A small ABS door covers the sockets of a workshop instrument. I need the part on its back that keeps dust out and also holds the door shut.

Datum: the middle of the recess's sill, on the flat socket face. x points outward, z up, in mm.

- Door: 51.6 x 42.1, its lower edge at z 0.2. Its back rim is 2.15 wide and lies at x 1; behind the notch for the fingernail, over y ±9, it reaches down to z 38.3
- The rim is interrupted on each side for 6 mm, centred on z 21.5 and 1 deep
- Recess: side walls at y ±26. Each has a groove 0.45 deep from x 0 to 1.9, running up from z 18.2
- The door tips open about its foot; a fingernail pulls at z 40

The door should hold with about 10 N, and the seal may push it outward with no more than 4 N. Oil and dust are normal. Yearly need: 10,000.

Sealing and latching both want something that gives, so one TPE moulding does both. It is moulded straight onto the ABS door, which saves fitting a loose ring by hand. Common styrene-based TPE swells in oil, so I use a soft TPU of about 60 Shore A, which stands oil and bonds to ABS.

The seal is a lip about 0.6 mm thick that leans outward from the rim and thins to 0.1 mm at its tip. Free, it is 1.2 mm high in a gap of 1 mm, so the socket face folds it by 0.2 mm. A leaning lip bends where an upright bead would be crushed, and that keeps the push low: I estimate 3.5 N all round at 60 Shore A, to be tested.

A block in each gap of the rim is the catch. Its crest stands 0.4 mm past the recess's side wall and snaps into the groove. The front slope is long, 0.7 mm, for easy closing; the back falls off within 0.2 mm, for hold. The groove's edge squeezes that back by 0.1 mm, so the door does not rattle.

A pad 0.6 mm thick near the top stays 0.4 mm clear of the socket face.

The model, in CadQuery:

```python
"""Door gasket, in TPU of about 60 Shore A. A lip leans outward from the door's rim, and folds against the port face with about 3.5 N in all.
The brief's datum, the middle of the sill on that face, lies here at x 156.5, y 0, z 2.5; the axes point the same way."""

import cadquery as cq

ROOT_R = 0.4
GAP = 0.1  # width of the catch's crest, and the pad's lap over the lip; half of it keeps the catch's front edge clear of the side wall
PORT_X = 156.5
PORT_HALF = 26
PORT_Z = (2.5, 45)
PORT_R = (1.2, 2)
DOOR_X = (157.5, 159.6)
DOOR_PLAY = 0.2
DOOR_RIM = 2.15
GASKET_ROOT, GASKET_TIP, GASKET_NOSE = (1.1, DOOR_RIM), (0.45, 0.55), (0.1, 0.5)  # the lip, from the door's edge; its outer corner lies 0.5 behind its tip
GASKET_FOLD = 0.2
NAIL_NOTCH_W = 15
NAIL_PAD_H = 4
NAIL_PAD_T = 0.6
DOOR_TAB_T = 1
DOOR_CATCH_Z = 24
DOOR_CATCH_H = 6
DOOR_CATCH = 0.4
DOOR_CATCH_X = DOOR_X[0] + DOOR_TAB_T - DOOR_CATCH / 2


def door_outline(x, inset):
    gap = DOOR_PLAY + inset
    y, low, high = PORT_HALF - gap, PORT_Z[0] + gap, PORT_Z[1] - gap
    r_low, r_high = [max(r - gap, ROOT_R) for r in PORT_R]
    return (
        cq.Workplane("YZ", origin=(x, 0, 0))
        .moveTo(-y + r_low, low)
        .lineTo(y - r_low, low)
        .tangentArcPoint((y, low + r_low), relative=False)
        .lineTo(y, high - r_high)
        .tangentArcPoint((y - r_high, high), relative=False)
        .lineTo(-y + r_high, high)
        .tangentArcPoint((-y, high - r_high), relative=False)
        .lineTo(-y, low + r_low)
        .tangentArcPoint((-y + r_low, low), relative=False)
        .close()
        .val()
    )


def door_loft(sections):
    wires = [door_outline(x, inset) for x, inset in sections]
    return cq.Workplane(obj=cq.Solid.makeLoft(wires, True))


def door_catches():
    """Two rubber blocks in the rim, each with a lead-in and a steep back; together they hold about 10 N, and about 5 N at the nail notch frees them."""
    rim, back, root, crest = DOOR_X[0], DOOR_X[0] + DOOR_TAB_T, PORT_HALF - DOOR_PLAY - DOOR_RIM, PORT_HALF + DOOR_CATCH
    catch = [(rim, root), (rim, PORT_HALF - GAP / 2), (DOOR_CATCH_X - GAP, crest), (DOOR_CATCH_X, crest), (back, PORT_HALF), (back, root)]
    return (
        cq.Workplane("XY", origin=(0, 0, DOOR_CATCH_Z - DOOR_CATCH_H / 2))
        .polyline(catch)
        .close()
        .extrude(DOOR_CATCH_H)
        .mirror("XZ", union=True)
    )


rim, tip, top, (corner, behind) = DOOR_X[0], PORT_X - GASKET_FOLD, PORT_Z[1] - DOOR_PLAY, GASKET_NOSE
outer = door_loft([(rim, GASKET_ROOT[0]), (tip + behind, corner), (tip, GASKET_TIP[0])])
inner = door_loft([(rim, GASKET_ROOT[1]), (tip, GASKET_TIP[1])])

# The pad behind the nail notch stays clear of the port face
pad_low, pad_high = top - NAIL_PAD_H, top - DOOR_RIM + GAP
pad_plane = cq.Workplane("YZ", origin=(rim - NAIL_PAD_T, 0, 0))
nail_pad = (
    pad_plane.center(0, (pad_low + pad_high) / 2)
    .rect(NAIL_NOTCH_W + 1, pad_high - pad_low)
    .extrude(NAIL_PAD_T)
    .edges("|X")
    .fillet(0.6)
)
pad_holes = (
    cq.Workplane("YZ", origin=(rim - NAIL_PAD_T, 0, 0))
    .pushPoints([(k * NAIL_NOTCH_W * 0.4, top - (NAIL_PAD_H + DOOR_RIM) / 2) for k in (-1, 0, 1)])
    .circle(0.7 / 2)
    .extrude(NAIL_PAD_T)
)

result = outer.cut(inner).union(door_catches()).union(nail_pad.cut(pad_holes))
```
